- Shaft-side half of an Oldham coupling between a servo and a swivelling shaft, in a dry hull.
- Datum: end face of the shaft's inner bearing, positive toward the servo.
- Shaft: 7.95 mm, ending at 6.9, with a flat 3.4 mm from its axis between 0.4 and 6.9.
- Coupling disc: acetal, 22 mm in diameter, face at 7.55; a slot across it, 4.08 wide and 2.4 deep.
- The servo may stand 1 mm off the shaft's axis.
- The hub also keeps the shaft from sliding outward, so it runs against the bearing's face with 0.2 mm of play.
- Torque: 1.2 N m at peak, both ways. It is fitted and released from above, in place.
- Make three a year.

Torque has to pass from a sliding slot to a flatted shaft within about 10 mm. The hub is turned from aluminium 6061 bar, 22 mm across like the disc, and its tenon is milled.

The tenon is 4 mm wide and 2.5 mm high. It enters the slot by 2.15 mm and stays 0.25 mm off the floor, so it slides freely when the servo stands off centre. The 8 mm bore runs through and leaves two tenon pieces, each 7 mm long. At 1.2 N m each pushes with 1200 / 15 = 80 N, about 5 MPa on the acetal.

The body is 7 mm long, with an M4 set screw at mid-length on the shaft's flat. A 6 mm screw ends below the hub's surface, so nothing catches as it turns. The plain back face is the collar against the bearing, and a chamfer there leads the shaft in.

The model, in OpenSCAD:

```openscad
// Coupling hub. z = 0 is the body's face toward the disc, 7.2 from the brief's datum, and z runs toward the bearing; -x is up as it is fitted.

$fn = 96;

LEAD_IN = 0.5;
JOURNAL_D = 8;
HORN_D = 22;
TENON_W = 4;
TENON_H = 2.5;
HUB_L = 7;
eps = 0.01;

module body() {
    intersection() {
        translate([0, 0, -TENON_H])
            cylinder(h = HUB_L + TENON_H, d = HORN_D);
        union() {
            cylinder(h = HUB_L + eps, r = HORN_D);
            cube([2 * HORN_D, TENON_W, 2 * (TENON_H + eps)], center = true);
        }
    }
}

module journal_bore() {
    translate([0, 0, -TENON_H - eps])
        cylinder(h = HUB_L + TENON_H + 2 * eps, d = JOURNAL_D);
    translate([0, 0, HUB_L - LEAD_IN - eps])
        cylinder(h = LEAD_IN + 2 * eps,
                 r1 = JOURNAL_D / 2 - eps,
                 r2 = JOURNAL_D / 2 + LEAD_IN + eps);
}

difference() {
    body();
    journal_bore();
    translate([0, 0, HUB_L / 2])
        rotate([0, -90, 0])
            cylinder(h = HORN_D, d = 4);
}
```
